- Joins a thin rod to a wheel in the cage of a toy quadcopter. There are twelve joints in a toy, so 2,400,000 parts a year.
- Datum: the inner face of the wheel's boss, on the hole's axis; outward is toward the wheel.
- Wheel: 2.0 mm hole through 3.2 mm of PA6, countersunk to 2.3 mm at the inner face. The boss is 3.5 mm across.
- Rod: carbon fibre, 1.0 mm, on the same axis, ending 0.6 mm inside the datum. It can be glued.
- The floor passes 2.0 mm from the axis; nothing may touch it.
- The wheel is pushed on by hand over six of these at once, and must not come off when the 30 g toy falls 1.5 m.
- Humid rooms, up to 35 °C.

A snap joint lets six rods enter a wheel in one push, and PA6 bears the bending. At over two million a year the part is moulded, with a single slide.

The rod's socket is 2.8 mm deep and 1.15 mm wide, which leaves 0.075 mm all round for glue. Its 0.6 mm floor sets the rod's end.

The socket's body is 2.4 mm across, only 0.05 mm a side more than the countersink. A collar of 3.3 mm therefore bears on the boss, and still clears the floor by 0.35 mm.

The pin is 1.9 mm, with barbs 0.3 mm over the hole on each side and 0.15 mm of end play. It is split down to the collar's face, since it doesn't turn and needs no solid journal. The long legs keep the strain to 1.5 × 0.63 × 0.3 / 3.35² = 2.5 %. The slit's root is rounded.

CAD program (build123d, mm):

```python
"""Rod cap."""

from build123d import *

PLAY = 0.15  # end play under the barbs
BOSS_LENGTH = 3.2  # of the hole that an arrowhead snaps through
SNAP_HOLE = 2
BARB, BARB_LAND, HEAD_L = 0.3, 0.3, 1.6
HEAD_TAPER = [(0.95, 0.15, 0.15), (HEAD_L, 0.4, 0.45)]  # height, and how far the head has drawn in at its barbs and beside them; it is oval, so that it is round when closed
SPLIT_ROOT_W, SPLIT_W, SPLIT_TIP_W, SPLIT_ROUND = 0.65, 0.85, 1.2, 0.3  # the legs stay 0.25 apart while the barbs pass
CAP_D, CAP_L, CAP_COLLAR_D, COLLAR_T, CAP_PLAY = 2.4, 3.4, 3.3, 0.8, 0.1
ROD_D, ROD_GLUE, CAP_FLOOR = 1, 0.15, 0.6
UP = (Align.CENTER, Align.CENTER, Align.MIN)
DOWN = (Align.CENTER, Align.CENTER, Align.MAX)


def mirrored(half):
    """The whole outline from its +x half."""
    return [*half, *((-x, y) for x, y in half[::-1] if x)]


def blind_socket(outside, length, bore, floor):
    """A socket below z = 0, with a lead-in at its mouth."""
    with BuildPart() as socket:
        with BuildSketch(Plane.XZ):
            Polygon((0, -floor), (bore / 2, -floor), (bore / 2, 0.3 - length), (bore / 2 + 0.12, -length), (outside / 2 - 0.1, -length), (outside / 2, 0.1 - length),
                    (outside / 2, 0), (0, 0), align=None)
        revolve(axis=Axis.Z)
    return socket.part


def arrowhead(hole, play, length, solid):
    """A pin on z = 0 that snaps through a hole: its barbs stand at length, and it is split down to solid."""
    with BuildPart() as pin:
        Cylinder((hole - play) / 2, length, align=UP)
        for z, across, beside in [(0, 0, 0), (BARB_LAND, 0, 0), *HEAD_TAPER]:
            with BuildSketch(Plane.XY.offset(length + z)):
                Ellipse(hole / 2 + BARB - across, hole / 2 - beside)
        loft(ruled=True)
        with BuildSketch(Plane.XZ) as slit:
            Polygon(*mirrored([(SPLIT_ROOT_W / 2, solid), (SPLIT_W / 2, length), (SPLIT_TIP_W / 2, length + HEAD_L)]), align=None)
            fillet(slit.vertices().group_by(Axis.Y)[0], SPLIT_ROUND)
        extrude(amount=hole, both=True, mode=Mode.SUBTRACT)
    return pin.part


def ring(outside, bore, top, length):
    with BuildPart() as tube:
        with Locations((0, 0, top)):
            Cylinder(outside / 2, length, align=DOWN)
            Cylinder(bore / 2, length, align=DOWN, mode=Mode.SUBTRACT)
    return tube.part


with BuildPart() as cap:
    add(blind_socket(CAP_D, CAP_L, ROD_D + ROD_GLUE, CAP_FLOOR))
    add(ring(CAP_COLLAR_D, CAP_D, 0, COLLAR_T))
    add(arrowhead(SNAP_HOLE, CAP_PLAY, BOSS_LENGTH + PLAY, 0))

result = cap.part
```
